A 6.2 mm lead leaves a moulded hood through a rubber bush. This part presses the bush down, seals the exit and holds the lead in.

Take the lead's axis on the hood's seat as the datum, with y up the slope:
- The seat is 33 mm wide at its foot and 32.5 mm at its top, and runs from y = -7.2 to 8.8. There the hood's roof begins, bent down 58° from the seat; this part should carry the roof's surface on. The seat is an edge about 2 mm wide round a hollow, with a 4.4 mm rib across it at each screw.
- Two 1.8 mm holes for 2.2 mm tapping screws lie at x = ±9.
- The bush has a sheet 30.4 x 13 x 1 mm, centred at y = 0.5, which seals when squeezed by a fifth. Its sleeve stands 2.6 mm above the seat, tapering from 8.8 to 8.3 mm, and must be pressed onto the lead.
- A metal flange on the lead, 13.2 x 9.4 mm, lies under the sheet, its top 0.1 mm below the seat, and pulls up with 80 N.

It sees 95 °C and water jets. 50,000 a year.

The plate does two squeezes at once, flat on the sheet and round on the sleeve, and each needs its own depth.

For the sheet, the underside has a bed 0.8 mm deep, so the 1 mm rubber is squeezed by a fifth when the rim, about 1 mm wide, meets the seat. The rubber that this displaces bulges into the seat's hollow. Over the lead's flange, which lies 0.1 mm lower, the squeeze is a tenth. For the sleeve, the hole tapers from 8.6 to 8.0 mm. It is 0.2 to 0.3 mm smaller than the rubber all the way up, and presses it onto the lead as the screws draw down.

The plate is 2.6 mm thick, so 1.8 mm stays over the bed. The 80 N pull splits into 40 N a screw. PBT-GF30 keeps its stiffness at 95 °C better than an unfilled plastic.

It is 32.8 x 15.5 mm, a little inside the seat at the foot but 0.1 mm over each side at the top, and its upper edge is cut along the roof's plane. All of it draws from two mould halves that part at the seat.

The part in build123d (millimetres):

```python
"""Lead plate. z stands on the hood's slope."""

import math
from build123d import *

CORE_DRAFT = 3
MOULD_DRAFT = 1
COVER_L = 20.2
SQUEEZE = 0.2
HOOD_W, HOOD_FRONT, HOOD_BACK = 33, 33.9, 38.5  # the hood's width, and its heights over the motor's axis, at the seat's foot and at the roof's far end
SLOPE, SLOPE_L, SEAT_L = 30, 16, 14.4  # the hood's sloping front, and the part of it that the lead leaves in the middle of
SEAT_MORE = 1  # the lead's way and the bush reach further up the slope, for the flange on the lead
PLATE_T, PLATE_RIM, PLATE_SCREW_X = 2.6, 1, 9
BUSH_D, BUSH_SHEET = 8.6, 1
UP = (Align.CENTER, Align.CENTER, Align.MIN)


def polar(radius, degrees):
    return radius * math.cos(math.radians(degrees)), radius * math.sin(math.radians(degrees))


PLATE_SCREWS = [(PLATE_SCREW_X, 0), (-PLATE_SCREW_X, 0)]
SLOPE_RUN, SLOPE_RISE = polar(SLOPE_L, SLOPE)
RIDGE = Vector(0, HOOD_FRONT + SLOPE_RISE, SLOPE_RUN)  # this and the hood's two planes are in its moulding's coordinates: y up from the motor's axis, z along that axis from the moulding's rim
SLOPE_PLANE = Plane(Vector(0, HOOD_FRONT, 0) + Vector(0, *polar(SEAT_L / 2, 90 - SLOPE)), (-1, 0, 0), (0, *polar(1, -SLOPE)))
ROOF_PLANE = Plane(RIDGE, (1, 0, 0), (0, COVER_L - SLOPE_RUN, RIDGE.Y - HOOD_BACK))

with BuildPart() as plate:
    with BuildSketch():
        with Locations((0, (SLOPE_L - SEAT_L) / 2 - 0.25)):
            RectangleRounded(HOOD_W - 0.2, SLOPE_L - 0.5, 0.8)
    extrude(amount=PLATE_T, taper=2 * MOULD_DRAFT)
    fillet(plate.faces().sort_by(Axis.Z)[-1].edges(), 0.4)
    split(bisect_by=Plane(Location(SLOPE_PLANE).inverse() * Location(ROOF_PLANE)), keep=Keep.BOTTOM)  # it carries the hood's roof on
    with BuildSketch():  # bed for the bush's sheet
        with Locations((0, SEAT_MORE / 2)):
            RectangleRounded(HOOD_W - 0.2 - 2 * PLATE_RIM, SEAT_L + SEAT_MORE - 2 * PLATE_RIM, 0.5)
    extrude(amount=BUSH_SHEET * (1 - SQUEEZE), taper=CORE_DRAFT, mode=Mode.SUBTRACT)
    Cone(BUSH_D / 2, BUSH_D / 2 - 0.3, PLATE_T, align=UP, mode=Mode.SUBTRACT)
    with Locations(*PLATE_SCREWS):
        Hole(2.5 / 2)

result = plate.part
```
